A drone's rear right arm rolls 170° down and forward about a level pin that points outward, and this piece joins arm to pin; 5,000 are needed yearly. Distances run outward from the pin's flange. A Ø8.1 journal ends at 2.35 mm and a Ø3.9 stem carries on to a clip at 15.7, over a 0.8 mm shim. A stop dog below the pin spans 24°, radius 5.25 to 6.4, out to 2.15. A Ø7 detent slider, with lugs 8 mm across and 2.6 wide, slides between 2.8 and 5.5 without turning in this piece, pushed by a Ø6.8 spring with up to 106 N; at either stop this detent presses the arm home with 220 N mm. With the arm open, its two bosses for 2.5 mm screws, driven from below, rest 4.4 mm above the pin's axis: one 9 mm aft and 10.9 out, the other 15.9 aft and 13.8 out. The arm also bears on top of this piece. Rotor thrust, 6.2 N at 131 mm from the axis, presses toward the open stop; at the screws it pulls up with 57 N.

The open stop carries the flight load. Thrust gives 6.2 x 131 = 810 N mm and the detent adds 220; together 1,030 N mm, which is 178 N at the dog's mean radius of 5.8 mm. The collar meets the dog over about 2.3 mm², so the contact sees 77 MPa. Plastic would creep there; I use 420 stainless steel, metal injection moulded because collar, keyways and ear would take several machining set-ups.

The collar covers 166°, which with the 24° dog leaves 170° of swing.

A tongue 6.2 mm wide and 2.5 mm thick runs aft under the arm's bosses, with two 2.8 mm holes. The 57 N pull bends it to about 60 MPa where the gusset under its root ends.

Inside, a Ø8.2 mouth runs on the journal and a Ø4 hole in the 1.5 mm roof on the stem. Two keyways, 2.68 mm wide, hold the slider's lugs, and the spring pushes against the roof. The outside is Ø9.5, tapering slightly for the mould.

CAD program (CadQuery, mm):

```python
"""Rear right barrel, drawn as the left one and mirrored at the end.

In the result z runs outward along the pin from its flange; with the arm open, x points up and y aft, square to the pin.
"""

import math
import cadquery as cq

HINGE_CLEAR = 2.8
MOTOR_AT = (137, 156)
ARM_TURN = 47.7
FOLD = -170  # as the left barrel turns
REAR_TURN = -19.2
HINGE_AT = (34, 53.6, 36.5)
PIN_D = 4
JOURNAL_D = 8.2
COLLAR_S = 0.15
SEAT_S = 2.3
MOUTH_R = 5
COLLAR_R = 6.4
DOG_HALF = 12
MOUTH_S = 3
KEYWAY_S = 6
ROOF_S = 13.4
BARREL_END = 14.9
BARREL_D, BARREL_BORE = (9.5, 9.25), (7.2, 7.0)
LUG_W = 2.6
EAR_W, EAR_T = 6.2, 2.5
REAR_EAR_XS = (-132.5, -125)
REAR_EAR_Y = 0.8
REAR_EAR_TOP = 4.4


def polar(radius, angle):
    return radius * math.cos(math.radians(angle)), radius * math.sin(math.radians(angle))


def turned(points, angle=360):
    """An outline of radius and z, revolved."""
    return cq.Workplane("XZ").polyline(points).close().revolve(angle, (0, 0, 0), (0, 1, 0))


def ear_holes():
    """Where the barrel's screws enter the arm, as y and z in the left hinge's coordinates."""
    arm = cq.Location((*MOTOR_AT, 0), (0, 0, 1), ARM_TURN)
    hinge = cq.Location(cq.Plane(origin=HINGE_AT, xDir=(0, 0, 1), normal=(*polar(1, REAR_TURN), 0)))
    top = HINGE_AT[2] + REAR_EAR_TOP
    places = [hinge.inverse * arm * cq.Location((x, REAR_EAR_Y, top)) for x in REAR_EAR_XS]
    return [place.toTuple()[0][1:] for place in places]


def rear_ear():
    """The rear barrel's tongue, which runs aft inside the arm."""
    (y0, z0), (y1, z1) = ear_holes()
    start_y, start_z = y0 - (y1 - y0) * 1.5, z0 - (z1 - z0) * 1.5
    length = math.hypot(y1 - start_y, z1 - start_z)
    angle = math.degrees(math.atan2(z1 - start_z, y1 - start_y))
    r0 = BARREL_D[0] / 2
    under = REAR_EAR_TOP - EAR_T
    section = [(0.3, -0.5), (0.3, 0.4 - r0), (under, -r0 - 1), (under, -30), (r0, -30), (r0, -0.5)]  # with a gusset under its root
    return (
        cq.Workplane("YZ")
        .center((start_y + y1) / 2, (start_z + z1) / 2)
        .slot2D(length + EAR_W, EAR_W, angle)
        .extrude(REAR_EAR_TOP)
        .intersect(cq.Workplane("XY").polyline(section).close().extrude(30))
    )


def barrel_room():
    """The inside of the left barrel: the journal's bearing, two keyways for the slider, and the room of the spring."""
    r, (low, high) = JOURNAL_D / 2, BARREL_BORE
    room = turned([
        (0, 0), (r + 0.35, 0), (r, 0.35), (r, MOUTH_S), (low / 2, MOUTH_S), (high / 2, ROOF_S),
        (PIN_D / 2 + 0.2, ROOF_S), (PIN_D / 2, ROOF_S + 0.2), (PIN_D / 2, BARREL_END), (0, BARREL_END),
    ])
    slider = (
        cq.Workplane("XY")
        .box(10, LUG_W + 0.08, 9, centered=(True, True, False))
        .rotate((0, 0, 0), (0, 0, 1), -FOLD / 2)
    )
    keyways = cq.Workplane("XY", origin=(0, 0, MOUTH_S)).circle(r).extrude(KEYWAY_S - MOUTH_S).intersect(slider)
    return room.union(keyways)


def barrel():
    """The left barrel: it bears on the journal and on the pin, has a collar that meets the dog at both ends of the fold, and an ear for the arm."""
    r0, r1 = BARREL_D[0] / 2, BARREL_D[1] / 2
    body = turned([
        (0, COLLAR_S), (MOUTH_R, COLLAR_S), (MOUTH_R, SEAT_S), (r0, SEAT_S),
        (r1, BARREL_END - 0.3), (r1 - 0.3, BARREL_END), (0, BARREL_END),
    ])
    sweep = 360 - abs(FOLD) - 2 * DOG_HALF
    collar = turned(
        [(r0, COLLAR_S), (COLLAR_R, COLLAR_S), (COLLAR_R, SEAT_S), (r0, SEAT_S)], sweep
    ).rotate((0, 0, 0), (0, 0, 1), 180 - DOG_HALF - sweep)
    screws = (
        cq.Workplane("YZ", origin=(REAR_EAR_TOP - EAR_T - 0.5, 0, 0))
        .pushPoints(ear_holes())
        .circle(HINGE_CLEAR / 2)
        .extrude(EAR_T + 1)
    )
    return body.union(collar).union(rear_ear()).cut(screws).cut(barrel_room())


result = barrel().mirror("XZ")
```
